A 10 W strobe lamp looks forward from the payload housing of a bird-scaring drone, and this body holds its parts and sheds its heat. From the front it takes a glass disc, 64 x 3 mm, a reflector 59.8 mm across and 18.5 mm high, and an LED module 30 mm across at the bottom, whose 3 mm lead leaves at the back. The housing, in plastic, offers a cup 70.6 mm wide and 44 mm deep, with a front rim 84 mm across. Two M4 screws come through the cup's back, 20 mm either side of the centre. From 18 to 42 mm behind its rim the cup is cut away to two ribs, 10 mm wide, one at each side, and air rises through the opening. Rain reaches the front; 60 are built a year.

Heat decides the material: the housing is plastic, so the 10 W must leave through the body itself. I turn it from 6061, and every main feature is round, so the lathe makes nearly all of it.

The LED sits on a solid floor, 16 mm behind the flange's seat. Behind it a 47 mm core leads the heat to 2 mm fins, parted by four grooves 4 mm wide. They expose about 0.019 m². At 10 W/m²K in slow air, that means some 50 K above the air at full power, to be tested in the housing.

An 80 mm flange, 6 mm thick, covers the cup's mouth. The body behind it is 43.5 mm long, 0.5 mm less than the cup's depth, so that the screws draw the flange onto the rim. At the full 44 mm, a cup that comes out a little shallow would hold the flange off its rim and let rain in. The glass lies in a 64.6 mm seat, 3.5 mm deep, which leaves room for sealant and keeps the glass below the rim. The rear screws enter 11 mm deep threads in the core, so none show at the front. A 5 mm hole passes the lead.

CAD program (CadQuery, mm):

```python
"""Lamp body; z = 0 is the flange's seat on the cup's rim, and z points forward, out of the lamp."""

import cadquery as cq

LAMP_D = 80
LAMP_FLANGE = 6
LAMP_BODY = (70, 43.5)  # 0.5 shorter than the cup is deep, so that the flange seats first
LAMP_SCREW_X = 20
LAMP_GLASS = (64, 3)
LAMP_ROOM = (60, 22)
SIDES = (1, -1)

POST_TAP_DEPTH = 11


def lamp_section():
    r, body, length = LAMP_D / 2, LAMP_BODY[0] / 2, LAMP_BODY[1]
    glass, room = LAMP_GLASS[0] / 2 + 0.3, LAMP_ROOM[0] / 2
    return [
        (2.5, -length),
        (body - 1, -length),
        (body, 1 - length),
        (body, 0),
        (r, 0),
        (r, LAMP_FLANGE - 1.5),
        (r - 1.5, LAMP_FLANGE),
        (glass, LAMP_FLANGE),
        (glass, LAMP_FLANGE - LAMP_GLASS[1] - 0.5),
        (room, LAMP_FLANGE - LAMP_GLASS[1] - 0.5),
        (room, LAMP_FLANGE - LAMP_ROOM[1]),
        (2.5, LAMP_FLANGE - LAMP_ROOM[1]),
    ]


LAMP_FINS, LAMP_FIN_ROOT, LAMP_FIN_GAP = (-23, -29, -35, -41), 23.5, 4

body = cq.Workplane("XZ").polyline(lamp_section()).close().revolve(360, (0, 0, 0), (0, 1, 0))

for z in LAMP_FINS:
    gap = cq.Workplane("XY", origin=(0, 0, z)).circle(LAMP_D / 2).circle(LAMP_FIN_ROOT).extrude(LAMP_FIN_GAP)
    body = body.cut(gap)

screw_holes = (
    cq.Workplane("XY", origin=(0, 0, -LAMP_BODY[1]))
    .pushPoints([(s * LAMP_SCREW_X, 0) for s in SIDES])
    .circle(4 / 2)
    .extrude(POST_TAP_DEPTH)
)

result = body.cut(screw_holes)
```
